Design the body that carries everything in a pluggable optical module; 500,000 a year. Millimetres from rear tip (x), centreline (y), belly (z).

- Sleeve: 13.15 × 8.15 inside, z=0.2–8.35, x=5.7–43; side tabs catch at x=12.5, z=5.2; a top panel, x=9.3–36.1 and 9.8 wide, is sunk to z=8.2 inside.
- Host connector: below z=5.25, to x=10.4.
- Board: z=2.25–3.25; 1.6 notches at x=13, y=±5.6.
- M1.6 screws: x=22 and 41.3.
- Chip pad: top z=5.3, x=28.
- Lens barrels: y=±3.125, z=5; 2.92 necks, x=40.15–42.4; 4.9 cups behind, 4.2 flanges 0.8 thick ahead.
- Optics retainer: 10.8 wide, x=38.8–46.8; shuts the necks in from below, seated at z=2.675 by the screw at x=41.3.
- LC ports: 4.65 square; lever shoulders x=52.6, z=8.55.
- Shield band: 12.9 wide inside, x=39.8–43.
- Latch axle: 1.2 × 12, x=49.8, z=−0.15; rocker 8.3 wide, its top resting at z=1.3; the return spring's fixed leg bears forward at x=50.9, up to z=1.85.
- Handle: legs' inner faces y=±6.35, 1.5 pivot holes at x=54, z=2.05; 90° swing. Upright, its 1.6 stop slots run at 3.2 radius from 81.6° to 168.4° up from the front, and its 1.1 detent holes sit at x=48.9, z=1.9.
- Cage stop: x=47.5.

Loads: 90 N on the axle, 40 N on the board, 12.5 N on the handle. Chips give 0.7 W.

The part must conduct heat, shield, and carry small studs and shoulders, so it is die-cast zinc with nickel plating. Slides form the ports and sides; the axle's holes and threads are finished afterwards.

The tray opens downward, so board and optics enter from one side. Two 1.4 mm posts take the board's push. A pedestal at z=5.3 meets the chip pad under a 0.75 mm roof.

The rear wall's rear face leans back by 0.15 mm up to z=5.25, as draft. Started at x=10.4, it would stand that far inside the host connector's room, so it starts at x=10.55 and comes back to x=10.4 at that height. The wall keeps 0.86 mm at its lower edge, just above the board.

A bulkhead holds the barrels' necks in 2.97 mm seats, leaving 0.05 mm of play. Port cores have only 0.2° of draft, to guide the plugs closely.

Two chins, 2 mm wide, stop on the cage and hold the axle in 1.19 mm holes. Each takes 45 N at 2.15 mm from its root, about 13 MPa over a 4.65 mm length.

Studs 1.4 mm thick carry the handle, pins at 3.2 mm radius stop it, and 0.3 mm conical bumps hold it upright. Butts at x=43 stop the sleeve, and side pockets 0.45 mm deep take its tabs.

CAD program (FreeCAD, mm):

```python
"""Chassis."""

import FreeCAD as App
import Part
from FreeCAD import Vector
from math import cos, radians, sin, tan

WIDTH, HEIGHT, LENGTH = 13.55, 8.55, 56.4
STOP_X, CHIN_DROP = 47.5, 1.4
OPENING_X, OPENING_Z, LEAD_IN = 10.4, 5.25, 1.1  # room for the host's connector
PORT_Y, AXIS_Z = 6.25 / 2, 5.0
PORT, PORT_R, PORT_DRAFT, KEYWAY, THROAT = 4.65, 0.3, 0.2, 3.65, 2.7  # polished cores: 4.65 at the bottom, 4.75 at the mouth
FERRULE_X = 42.6
SLEEVE_D = 2.92
SHOULDER_X, SHOULDER_Z = FERRULE_X + 10, AXIS_Z + 3.55
BOARD_Z = 2.25
BOARD_T = 1.0
BOARD_W = 11.2
POST_X, SCREW_X, CHIP_X = 13.0, 22.0, 28.0
CHIP_H = 0.9
SCREW_D = 1.6
PAD_L = 3.2
PAD_T = 1.5
PAD_SQUEEZE = 0.35
BOARD_TOP = BOARD_Z + BOARD_T
PEDESTAL_Z = BOARD_TOP + CHIP_H + PAD_T - PAD_SQUEEZE
DRAFT, CORNER_R, EDGE_R = 2.2, 0.4, 0.2
BODY_W, BODY_R, TOP_Z, NOSE_W, NOSE_X = 13.1, 0.5, 8.2, 12.5, 43.0
CAP_L, CAP_POINT, CAP_R = 5.3, 0.3, 0.6
CAP_Z, CAP_ROOF_Z = TOP_Z, 7.35  # level with the body, so that the cover's sunk panel slides over the cap
TAPER_X, TAPER, GROOVE_W = 3.3, 4, 0.8
LEDGE_Z, RIDGE_X, RIDGE_Z, RIDGE_W, RIDGE_END, RAMP_END = 8.05, 49.3, 9.4, 0.7, 54.6, 55.7
MID_W, MID_END, EAR_X, EAR_L = 1.4, 53.6, 49.5, 1.1
NOSE_Z, ROOF_Z, TRAY_W, TRAY_END, WALL = 0.8, 7.45, 11.64, 39.4, 0.8
BULKHEAD_X, FLOOR_Z, BAY_W, WINDOW_END = 42.4, 2.0, 11.0, 47.0
CAP_WALL, WALL_X, WALL_GAP = 1.2, 10.55, 0.3  # the rear wall's draft runs from WALL_X back to OPENING_X
BOSS_D, POST_D, POST_H, SEAT_Y, SEAT_W, SEAT_END = 3.4, 1.4, 1.2, 5.3, 1.7, 14.6
CHIN_END, CHIN_W, SPINE_W = 52.1, 2.0, 4.0
BUTT_L, BUTT_Y, BUTT_Z = 1.2, 5.75, 0.55  # the cover's front stops
GAP = 0.05  # between faces that locate each other
PORT_DEPTH, PORT_FLOOR = LENGTH - BULKHEAD_X, AXIS_Z - PORT / 2
PORT_MOUTH = PORT + 2 * PORT_DEPTH * tan(radians(PORT_DRAFT))
COVER_T = 0.2
COVER_R = 0.45
BELLY_X = 12.4
SNAP_X = 12.5
SNAP_Z = 5.2
SNAP_L = 7.0
SNAP_W = 2.0
SNAP_POCKET = 0.45
COLLAR_R = 0.6
COLLAR_L = 3.2
COLLAR_W = 12.9
COLLAR_Z = 0.35
BAIL_W = 13.9
PIVOT_X = 54.0
PIVOT_Z = 2.05
STUD_D = 1.4
STUD_SPAN = 14.0
PIN_R = 3.2
PIN_ANGLE = 80
PIN_D = 1.4
BUMP_X = 48.9
BUMP_Z = 1.9
BUMP_D = 1.45
BUMP_H = 0.3
BUMP_FLANK = 40
AXLE_X = 49.8
AXLE_Z = -0.15
AXLE_D = 1.2
AXLE_GRIP = 0.01
ARM_Z = 0.2
ARM_T = 1.1
TAIL_END = 55.4
WIRE_D = 0.4
COIL_R = 0.9
CUP_D = 4.9
CUP_X = 36.85
CUP_END = 40.15
RETAINER_X = 38.8
CLAMP_X = 41.3
CUP_ROOM = CUP_D + 0.3
NECK_ROOM = SLEEVE_D + GAP  # between bulkhead and retainer: the screw's force passes the barrels by
SIDES = (-1, 1)
PORTS = [(s * PORT_Y, AXIS_Z) for s in SIDES]  # transmit, receive
YZ = App.Rotation(Vector(1, 1, 1), 120)  # turns X to Y, Y to Z and Z to X


def rounded(length, width, r, center):
    """Wire of a rectangle with round corners."""
    corners = []
    for turn, (sx, sy) in enumerate(((1, -1), (1, 1), (-1, 1), (-1, -1))):
        c = center + Vector(sx * (length / 2 - r), sy * (width / 2 - r), 0)
        angles = [radians(90 * turn + a) for a in (-90, -45, 0)]
        corners.append([c + Vector(r * cos(a), r * sin(a), 0) for a in angles])
    edges = []
    for i, (start, middle, end) in enumerate(corners):
        edges.append(Part.LineSegment(corners[i - 1][2], start).toShape())
        edges.append(Part.Arc(start, middle, end).toShape())
    return Part.Wire(edges)


def prism(points, direction):
    return Part.Face(Part.makePolygon(points + points[:1])).extrude(direction)


def frustum(length, width, height, r, taper, center=Vector(0, 0, 0)):
    """Block that narrows by the taper; a negative height goes down."""
    inset = abs(height) * tan(radians(taper))
    if r:
        top = center + Vector(0, 0, height)
        return Part.makeLoft([
            rounded(length, width, r, center),
            rounded(length - 2 * inset, width - 2 * inset, r - inset, top),
        ], True, True)
    a, b = length / 2, width / 2
    lengthwise = prism(
        [center + Vector(x, -width, z) for x, z in (
            (-a, 0), (a, 0), (a - inset, height), (inset - a, height))],
        Vector(0, 2 * width, 0),
    )
    crosswise = prism(
        [center + Vector(-length, y, z) for y, z in (
            (-b, 0), (b, 0), (b - inset, height), (inset - b, height))],
        Vector(2 * length, 0, 0),
    )
    return lengthwise.common(crosswise).Solids[0]


def span(z, height, x0, x1, width, y=0, r=0, taper=DRAFT):
    """Tapered block from x0 to x1, centred on y."""
    return frustum(x1 - x0, width, height, r, taper, Vector((x0 + x1) / 2, y, z))


def both(shape):
    """The shape and its mirror image on the other side of the chassis."""
    return [shape, shape.mirror(Vector(0, 0, 0), Vector(0, 1, 0))]


def step(point, length, angle):
    return point[0] + length * cos(radians(angle)), point[1] + length * sin(radians(angle))


def saddles(x, length, d, flare):
    """Half-round seats on both port axes that open downward."""
    mouth = d / 2 + AXIS_Z * tan(radians(flare))
    start = Vector(x, PORT_Y + d / 2, AXIS_Z)
    end = Vector(x, PORT_Y - d / 2, AXIS_Z)
    arc = Part.Arc(start, Vector(x, PORT_Y, AXIS_Z + d / 2), end).toShape()
    flanks = Part.makePolygon([end, Vector(x, PORT_Y - mouth, 0), Vector(x, PORT_Y + mouth, 0), start])
    return both(Part.Face(Part.Wire([arc] + flanks.Edges)).extrude(Vector(length, 0, 0)))


def chins():
    """Two lugs under the nose."""
    lug = span(FLOOR_Z, -FLOOR_Z - CHIN_DROP, STOP_X - GAP, CHIN_END, 2 * CHIN_W, NOSE_W / 2, CORNER_R, 1.5)
    return both(lug.common(
        Part.makeBox(2 * LENGTH, NOSE_W, HEIGHT, Vector(-LENGTH, -NOSE_W / 2, -HEIGHT / 2))
    ))


# Body, sunk seat for the collar, and nose
collar_x = NOSE_X - COLLAR_L - GAP
nose = Part.makeBox(LENGTH - NOSE_X, NOSE_W, TOP_Z - NOSE_Z, Vector(NOSE_X, -NOSE_W / 2, NOSE_Z))
chassis = nose.makeFillet(
    CORNER_R,
    [e for e in nose.Edges if e.BoundBox.XLength > 1 and e.BoundBox.ZMin > NOSE_Z + GAP],
)
for x0, x1, width, z, r in (
    (CAP_L, collar_x, BODY_W, COVER_T, BODY_R),
    (collar_x, NOSE_X, COLLAR_W, COLLAR_Z, COLLAR_R),
):
    box = Part.makeBox(x1 - x0, width, TOP_Z - z, Vector(x0, -width / 2, z))
    chassis = chassis.fuse(box.makeFillet(r, [e for e in box.Edges if e.BoundBox.XLength > 1]))

# Rear cap and its groove, over the opening for the host's connector
cap_sections = [
    rounded(width - 2 * inset, CAP_Z - 2 * inset, CAP_R - inset, Vector(0, 0, x))
    for x, width, inset in (
        (0, BODY_W - 2 * TAPER_X * tan(radians(TAPER)), 0),
        (TAPER_X, BODY_W, 0),
        (CAP_L - EDGE_R, BODY_W, 0),
        (CAP_L, BODY_W, EDGE_R),
    )
]
cap_outline = prism(
    [Vector(0, 0, 0), Vector(CAP_POINT, -BODY_W / 2, 0), Vector(CAP_L, -BODY_W, 0),
     Vector(CAP_L, BODY_W, 0), Vector(CAP_POINT, BODY_W / 2, 0)],
    Vector(0, 0, CAP_Z),
)
cap = Part.makeLoft(cap_sections, True, True)
cap.Placement = App.Placement(Vector(0, 0, CAP_Z / 2), YZ)
chassis = chassis.fuse(cap_outline.common(cap))
chassis = chassis.cut(Part.makeBox(GROOVE_W, WIDTH, EDGE_R, Vector(CAP_L, -WIDTH / 2, CAP_Z - EDGE_R)))
chassis = chassis.cut(prism(
    [Vector(x, -WIDTH, z) for x, z in (
        (0, 0), (BELLY_X, 0), (BELLY_X, COVER_T), (WALL_X, COVER_T + LEAD_IN),
        (OPENING_X, OPENING_Z), (0, OPENING_Z))],
    Vector(0, 2 * WIDTH, 0),
))

# Tray, and a rear wall that stops just above the board
for x0, x1, z, roof, width in (
    (CAP_WALL, OPENING_X, OPENING_Z, CAP_ROOF_Z, BAY_W),
    (OPENING_X + WALL, TRAY_END, COVER_T, ROOF_Z, TRAY_W),
):
    pocket = span(z, roof - z, x0, x1, width)
    pocket = pocket.makeFillet(CORNER_R, [e for e in pocket.Edges if e.BoundBox.ZMin > roof - GAP])
    chassis = chassis.cut(pocket)
chassis = chassis.cut(span(COVER_T, BOARD_TOP + WALL_GAP - COVER_T, CAP_L, POST_X, TRAY_W))

# Board seats, screw boss, locating posts and heat pedestal
seat = span(BOARD_TOP, ROOF_Z - BOARD_TOP, OPENING_X + WALL_GAP, SEAT_END, SEAT_W, SEAT_Y, CORNER_R, -DRAFT)
chassis = chassis.fuse(both(seat))
boss_h = ROOF_Z - BOARD_TOP
chassis = chassis.fuse(Part.makeCone(
    BOSS_D / 2, BOSS_D / 2 + boss_h * tan(radians(DRAFT)), boss_h, Vector(SCREW_X, 0, BOARD_TOP)
))
post = Part.makeCone(
    POST_D / 2, POST_D / 2 - POST_H * tan(radians(DRAFT)), POST_H,
    Vector(POST_X, BOARD_W / 2, BOARD_TOP), Vector(0, 0, -1),
)
chassis = chassis.fuse(both(post))
chassis = chassis.fuse(
    span(PEDESTAL_Z, ROOF_Z - PEDESTAL_Z, CHIP_X - PAD_L / 2, CHIP_X + PAD_L / 2, TRAY_W, taper=-DRAFT)
)
chassis = chassis.cut([
    Part.makeCylinder(SCREW_D / 2, HEIGHT, Vector(x, 0, 0)) for x in (SCREW_X, CLAMP_X)
])

# The bulkhead fills the barrels' grooves; room for their cups behind it
chassis = chassis.cut(saddles(BULKHEAD_X, CUP_END - BULKHEAD_X, NECK_ROOM, DRAFT))
chassis = chassis.cut(saddles(CUP_END + GAP, CUP_X - WALL_GAP - CUP_END, CUP_ROOM, 1))

# Bays for rocker and retainer, and the window that lets the barrels in
for x0, x1, z in (
    (RETAINER_X, LENGTH + 1, FLOOR_Z),
    (RETAINER_X, WINDOW_END, PORT_FLOOR),
    (BULKHEAD_X - EDGE_R / 2, WINDOW_END, PORT_FLOOR + PORT_R),
):
    chassis = chassis.cut(span(COVER_T, z - COVER_T, x0, x1, BAY_W))

# Chins that stop on the cage and carry the axle; a spine that takes the spring's leg and stops the rocker
chassis = chassis.fuse(chins())
chassis = chassis.cut(Part.makeCylinder(
    (AXLE_D - AXLE_GRIP) / 2, 2 * WIDTH, Vector(AXLE_X, -WIDTH, AXLE_Z), Vector(0, 1, 0)
))
chassis = chassis.fuse(
    span(FLOOR_Z, ARM_Z + ARM_T - FLOOR_Z, AXLE_X + COIL_R + WIRE_D / 2, TAIL_END, SPINE_W)
)

# Pockets for the cover's snap tabs
snap_h = SNAP_W / 2 + EDGE_R
snap_corner = Vector(SNAP_X - GAP, BODY_W / 2, SNAP_Z - snap_h)
chassis = chassis.cut(both(prism(
    [snap_corner, snap_corner + Vector(0, -SNAP_POCKET, 0), snap_corner + Vector(SNAP_L, 0, 0)],
    Vector(0, 0, 2 * snap_h),
)))

# Ledges, ridges and ears on the nose
ledge_w = NOSE_W - 2 * RIDGE_W
chassis = chassis.cut(Part.makeBox(LENGTH - RIDGE_X, ledge_w, 1, Vector(RIDGE_X, -ledge_w / 2, LEDGE_Z)))
nose_side = -NOSE_W / 2
outward = Vector(0, -1, 0)
ridge = prism(
    [Vector(x, nose_side, z) for x, z in (
        (RIDGE_X, TOP_Z - CORNER_R), (RAMP_END, TOP_Z - CORNER_R), (RAMP_END, TOP_Z),
        (RIDGE_END, RIDGE_Z), (EAR_X, RIDGE_Z))],
    Vector(0, RIDGE_W, 0),
)
ear = span(TOP_Z, RIDGE_Z - TOP_Z, EAR_X, EAR_X + EAR_L, EAR_L, (EAR_L - BAIL_W) / 2, CORNER_R)
# Bail stud, stop pin, detent bump and the butt for the cover's front edge
stud = Part.makeCylinder(
    STUD_D / 2, (STUD_SPAN - NOSE_W) / 2, Vector(PIVOT_X, nose_side, PIVOT_Z), outward
)
pin_x, pin_z = step((PIVOT_X, PIVOT_Z), PIN_R, PIN_ANGLE)
pin = Part.makeCylinder(
    PIN_D / 2, (STUD_SPAN - NOSE_W) / 2, Vector(pin_x, nose_side, pin_z), outward
)
bump = Part.makeCone(
    BUMP_D / 2, BUMP_D / 2 - BUMP_H * tan(radians(90 - BUMP_FLANK)), BUMP_H,
    Vector(BUMP_X, nose_side, BUMP_Z), outward,
)
butt_side = GAP - WIDTH / 2
butt = prism(
    [Vector(NOSE_X, y, z) for y, z in (
        (-BUTT_Y, GAP), (-BUTT_Y, NOSE_Z), (nose_side, NOSE_Z), (nose_side, BUTT_Z),
        (butt_side, BUTT_Z), (butt_side, GAP))],
    Vector(BUTT_L, 0, 0),
)
butt = butt.makeFillet(COVER_R, [
    e for e in butt.Edges
    if e.BoundBox.YMax < butt_side + 0.01 and e.BoundBox.ZMax < GAP + 0.01
])
for feature in (ridge, ear, stud, pin, bump, butt):
    chassis = chassis.fuse(both(feature))
chassis = chassis.fuse(prism(
    [Vector(x, -MID_W / 2, z) for x, z in (
        (RIDGE_X, LEDGE_Z), (MID_END, LEDGE_Z), (MID_END - 0.1, RIDGE_Z), (EAR_X, RIDGE_Z))],
    Vector(0, MID_W, 0),
))

# LC latch shoulders, square where they catch; keyways and ports
shoulder_h = RIDGE_Z - LEDGE_Z
catch = prism(
    [Vector(x, -WIDTH, z) for x, z in (
        (SHOULDER_X, LEDGE_Z), (LENGTH, LEDGE_Z), (LENGTH, RIDGE_Z),
        (SHOULDER_X + shoulder_h * tan(radians(1)), RIDGE_Z))],
    Vector(0, 2 * WIDTH, 0),
)
for x1, width, y in (
    (MID_END, 2 * PORT_Y - THROAT, 0),
    (RIDGE_END, 2 * RIDGE_W, PORT_Y + THROAT / 2 + RIDGE_W),
):
    shoulder = span(LEDGE_Z, shoulder_h, SHOULDER_X - 1, x1, width, y, EDGE_R, 1).common(catch)
    chassis = chassis.fuse(both(shoulder) if y else shoulder)
chassis = chassis.cut(both(
    span(SHOULDER_Z, AXIS_Z - SHOULDER_Z, NOSE_X, LENGTH + 1, KEYWAY, PORT_Y)
))
for flare, depth, taper in (0, PORT_DEPTH, PORT_DRAFT), (EDGE_R, CORNER_R, 45):
    for y, z in PORTS:
        port = frustum(PORT_MOUTH + 2 * flare, PORT_MOUTH + 2 * flare, -depth, PORT_R + flare, taper)
        port.Placement = App.Placement(Vector(LENGTH, y, z), YZ)
        chassis = chassis.cut(port)
chassis = chassis.cut(Part.makeBox(
    LENGTH - MID_END, 2 * PORT_Y, PORT, Vector(MID_END, -PORT_Y, AXIS_Z + PORT / 2 - PORT_R)
))

result = chassis.removeSplitter()
Part.show(result)
```
